- A drive reducer tries to turn with its shaft; an arm with a rubber bush stops it. This part anchors the bush to the chassis frame.
- Datum: the bush's axis, which is horizontal and runs across the machine.
- The frame tube lies below: its top is 31 under the axis, 70 wide with 8 mm corner radii, and centred on the axis.
- The bush has a steel core of 16.2 bore, 22 outside and 38 long. One end of the core bears on this part; the bolt comes from the other end.
- Force: 3 kN at the bush's middle, up or down, reversing with the direction of travel.
- Room: 40 mm along the axis beyond the core's end, and 60 above the axis.
- Outdoors, mud. 300 a year.

The force acts 19 mm in front of the part's face, so it bends the part sideways as well as pulling on it. That sets the thickness. In 15 mm S355 the lever to mid-thickness is 26.5 mm, which makes 80 N m. Across the bolt hole, where 38 mm of width is left, that gives 80,000 / (38 × 15² / 6) = 56 MPa, plus 5 MPa direct. Reversing load is no trouble at that level.

The foot is 54 mm long, exactly the flat of the tube's top between its corner radii, so the fillet welds have no gap to bridge. The top corners are rounded at 20 mm.

The hole is tapped M16, because the bolt comes from the bush side and a loose nut would need a second spanner. The profile is laser cut without the hole; that is drilled in a jig and tapped.

CAD program (CadQuery, mm):

```python
"""Torque lug, drawn lying flat: z is the bush's axis, y points up, and the core bears on the face at z = 0."""

import cadquery as cq

AXLE_THREAD = 16
BEAM_BOTTOM = 125
TUBE_H = 40
TUBE_TOP = BEAM_BOTTOM + TUBE_H
TORQUE_BOLT_Z = 196
TORQUE_LUG_T, TORQUE_LUG_L, TORQUE_LUG_R = 15, 54, 20

foot = TUBE_TOP - TORQUE_BOLT_Z
lug = (
    cq.Workplane("XY")
    .center(0, (foot + TORQUE_LUG_R) / 2)
    .rect(TORQUE_LUG_L, TORQUE_LUG_R - foot)
    .extrude(TORQUE_LUG_T)
    .edges("|Z and >Y")
    .fillet(TORQUE_LUG_R)
    .faces(">Z")
    .workplane(origin=(0, 0, 0))
    .hole(AXLE_THREAD)  # tapped
)

result = lug
```
